- Two of these carry a rocking two-wheel bogie at the end of a stacker's support arm, one on each flank.
- Datum: the bogie's pivot, 42.5 mm above the floor.
- Arm: solid steel bar 100 wide and 60 high. It ends 115 mm behind the pivot; its underside is 15.5 mm below pivot height.
- Pivot pin: Ø20, with an upright Ø4 cross hole 5 mm outside the arm's flank for a locking dowel.
- Bogie: wheels Ø85, 55 mm before and behind the pivot. Its notches rock against two Ø10 stop pins, 24 mm before and behind the pivot and 16 mm above it.
- Room: a fork passes 15 mm outside the arm's flank; a conduit comes down to 39.5 mm above the pivot.
- Load: 4.65 kN upward at the pivot.
- Volume: 800 a year.

Fifteen millimetres between arm and fork decide this part: it must be a flat plate. I take 10 mm S355, laser-cut, which leaves the fork 5 mm and puts the pin's cross hole in mid-thickness.

It laps the arm by 120 mm and is welded round the lap. The worst section is at the arm's end, 52 mm high: 4,650 N × 115 mm / 4,507 mm³ = 119 MPa.

The top edge lies 36.5 mm above the pivot, 3 mm under the conduit. The lower edge follows the arm's underside but dips to 20 mm below the pivot, so that 10 mm of steel stay under the Ø20 bore instead of 5.5. Ahead, the plate runs on to 105 mm and shields the upper flank of the front wheel, which ends at 97.5 mm.

The two stop bores are 9.97 mm and the upright dowel bore 3.98 mm, so the pins hold by their fit. The plate has no hand; one shape serves all four places.

The part in build123d (millimetres):

```python
"""Wheel cheek. Laps the arm's flank, and is welded all round the lap.

Drawn lying flat, with the pivot's axis through the origin: x points ahead, y up, and z through the thickness."""

from build123d import *

def grid(w, h, about=(0, 0)):
    """The corners of a rectangle, or the ends of a line."""
    return [(about[0] + u, about[1] + v) for u in sorted({-w / 2, w / 2}) for v in sorted({-h / 2, h / 2})]


ARM_SECTION = (100, 60, 3)
ARM_Z = 57
ARM_TO = 1315
ARM_TOP = ARM_Z + ARM_SECTION[1] / 2
WHEELBASE = 1430
LOAD_WHEEL_D = 85
AXLE_D = 20
CHEEK_T = 10
CHEEK_LAP = 120
CHEEK_TOP = ARM_TOP - 8
BOGIE_STOPS = grid(48, 0, (0, 16))
UP = (Align.CENTER, Align.CENTER, Align.MIN)
CUT = Mode.SUBTRACT
FAR = 3000  # longer than any piece
TIGHT = {4: 3.98, 6: 5.98, 8: 7.97, 10: 9.97, 12: 11.97}  # reamed seats in which m6 dowels stay
RIGHT = (1, 0, 0)
AFT = (0, 1, 0)
MIDDLE = [(0, 0)]


def facing(at, way):
    """A plane through a point, with its z along one of the six ways."""
    return Plane(at, x_dir=AFT if way[0] else RIGHT, z_dir=way)


def outline(*corners):
    """A sketch through corners (x, y), or (x, y, radius) where they are rounded."""
    with BuildSketch() as sketch:
        Polygon(*[c[:2] for c in corners], align=None)
        for x, y, r in [c for c in corners if len(c) > 2]:
            fillet(sketch.vertices().sort_by_distance((x, y, 0))[0], r)
    return sketch.sketch


def rounds(d, z0, z1, spots=MIDDLE, on=Plane.XY, mode=Mode.ADD):
    with Locations(*[on.location * Pos(x, y, z0) for x, y in spots]):
        Cylinder(d / 2, z1 - z0, align=UP, mode=mode)


def holes(d, spots=MIDDLE, on=Plane.XY, depth=None):
    """Through holes, or holes of a depth below the plane."""
    rounds(d, -(depth or FAR), 0 if depth else FAR, spots, on, CUT)


root, top, foot = ARM_TO - CHEEK_LAP - WHEELBASE, CHEEK_TOP - LOAD_WHEEL_D / 2, ARM_TOP - ARM_SECTION[1] - LOAD_WHEEL_D / 2
with BuildPart() as cheek:
    extrude(outline((root, foot, 15), (-45, foot), (-20, -20, 20), (20, -20, 20), (105, 5, 8), (105, top, 15), (root, top, 15)), CHEEK_T)
    holes(AXLE_D)
    holes(TIGHT[10], BOGIE_STOPS)
    holes(TIGHT[4], on=facing((0, top, CHEEK_T / 2), AFT))

result = cheek.part
```
